An officer in gloves grabs the front of the robot and drags it out of a van. Please design what he grabs.

It goes on a flat, upright plate 10 mm thick, which has two 5.5 mm holes 128 mm apart on a level line. At the holes the face is flat only from 6 mm below that line to 8 mm above it: lower down it slopes back, and higher up it is sunk by 4 mm. The datum is the midpoint between them on the plate's front face. Screws come through from behind.

The pull is 400 N straight forward at the middle of the grip. A gloved hand needs 25 mm behind the grip and 100 mm of width. Stay within 45 mm of the plate, and between 15 mm below the holes and 30 mm above them. Nothing may cut a hand. It lives outdoors and gets hosed. One per robot, 40 a year.

A bar 12 × 12 mm, held on two posts, is enough. With 400 N in the middle of a 128 mm span, the moment is 12.8 N m, which gives about 52 MPa in the rounded section. 6061 yields at five times that.

The handle is milled in one piece from flat bar, posts first. The posts are 12 mm thick and 28 mm long, which leaves 28 mm for the fingers. The bar arches 25 mm above the screw line on 14 mm legs, 114 mm apart inside. The pull therefore acts 19 mm above the screws and bends each post with 3.8 N m, about 25 MPa with the direct pull.

Each post has an M5 thread 11.5 mm deep in its end, so no screw head shows in front. The front edges have a 4 mm radius. Tumbling breaks the rest before painting.

CAD program (build123d, mm):

```python
"""Handle. The origin lies on the floor under the robot's front axle, so the brief's datum is at x = 0, y = -57, z = 72. Forward is -y, and up is +z."""

import math
from functools import cache
from build123d import *

PLATE = 10
NOSE_Y = -57
HANDLE_X, HANDLE_TOP, HANDLE_FOOT, HANDLE_Y, HANDLE_BAR = 71, 97, 72, -97, 12
PITCH = {2: 0.4, 2.5: 0.45, 3: 0.5, 4: 0.7, 5: 0.8, 6: 1, 12: 1, 16: 1}


def sin(degrees):
    return math.sin(math.radians(degrees))


def cos(degrees):
    return math.cos(math.radians(degrees))


Y = Vector(0, 1, 0)
CUT = Mode.SUBTRACT
ZX = Plane(origin=(0, 0, 0), x_dir=(1, 0, 0), z_dir=(0, -1, 0))  # sketches in x and z; offsets run to -y


def R(radius):
    """Marks a corner of an outline as rounded; a plain third figure is a chamfer."""
    return -radius


def outline(*corners):
    """The flat face through corners (x, y), (x, y, chamfer) or (x, y, R(radius))."""
    points, edges, ends = [Vector(c[0], c[1]) for c in corners], [], []
    for k, (corner, p) in enumerate(zip(corners, points)):
        size = corner[2] if len(corner) > 2 else 0
        a, b = (points[k - 1] - p).normalized(), (points[(k + 1) % len(points)] - p).normalized()
        half = a.get_angle(b) / 2
        back = size if size >= 0 else -size * cos(half) / sin(half)
        ends.append((p + a * back, p + b * back))
        if size > 0:
            edges.append(Edge.make_line(*ends[-1]))
        elif size < 0:
            edges.append(Edge.make_three_point_arc(ends[-1][0], p - (a + b).normalized() * size * (1 / sin(half) - 1), ends[-1][1]))
    edges += [Edge.make_line(a[1], b[0]) for a, b in zip(ends, ends[1:] + ends[:1]) if (a[1] - b[0]).length > 1e-6]
    face = Face(Wire.combine(edges)[0])
    return face if face.normal_at().Z > 0 else -face


def disc(d, x=0, y=0):
    return Pos(x, y) * Face(Wire.make_circle(d / 2))


def mirrored(*corners):
    """The corners of one half and their images across x = 0."""
    return [*corners, *((-c[0], *c[1:]) for c in reversed(corners))]


def raise_up(faces, start, end, plane=Plane.XY, mode=Mode.ADD):
    """Extrudes sketch faces from start to end along the plane's normal."""
    faces = [plane.offset(min(start, end)) * f for f in (faces if isinstance(faces, list) else [faces])]
    extrude(faces, abs(end - start), dir=plane.z_dir, mode=mode)


def spun(*corners):
    return Solid.revolve(Plane.XZ * outline(*corners), 360, Axis.Z)


def drill(tool, places):
    """Cuts a hole at each place; a place's z points out of the material."""
    add([place * tool for place in places], mode=CUT)


def tapped(d, deep):
    """A blind thread, with the tap drill two pitches deeper."""
    core, end = (d - PITCH[d]) / 2, -deep - 2 * PITCH[d]
    return spun((0, 0), (d / 2, 0), (d / 2, -deep), (core, -deep), (core, end), (0, end - 0.6 * core))


def facing(at, way, across=None):
    return Plane(at, x_dir=across, z_dir=way).location


def sunk(places, deep):
    return [place * Pos(0, 0, -deep) for place in places]


SIDES = (1, -1)
HANDLE_SCREWS = [facing((s * (HANDLE_X - 7), NOSE_Y + PLATE, HANDLE_FOOT), Y) for s in SIDES]


@cache
def make_handle():
    leg, low = HANDLE_X - 14, HANDLE_FOOT - 6
    with BuildPart() as handle:
        arch = mirrored((HANDLE_X, HANDLE_TOP, R(18)), (HANDLE_X, low - 4, R(6.5)), (leg, low - 4, R(6.5)), (leg, HANDLE_TOP - HANDLE_BAR, R(6)))
        raise_up(outline(*arch), -HANDLE_Y - HANDLE_BAR, -HANDLE_Y, ZX)
        fillet(handle.faces().sort_by(Axis.Y)[0].edges(), 4)
        raise_up([disc(12, p.position.X, HANDLE_FOOT) for p in HANDLE_SCREWS], -NOSE_Y, -HANDLE_Y - HANDLE_BAR, ZX)
        drill(tapped(5, 11.5), sunk(HANDLE_SCREWS, PLATE))
    return handle.part


result = make_handle()
```
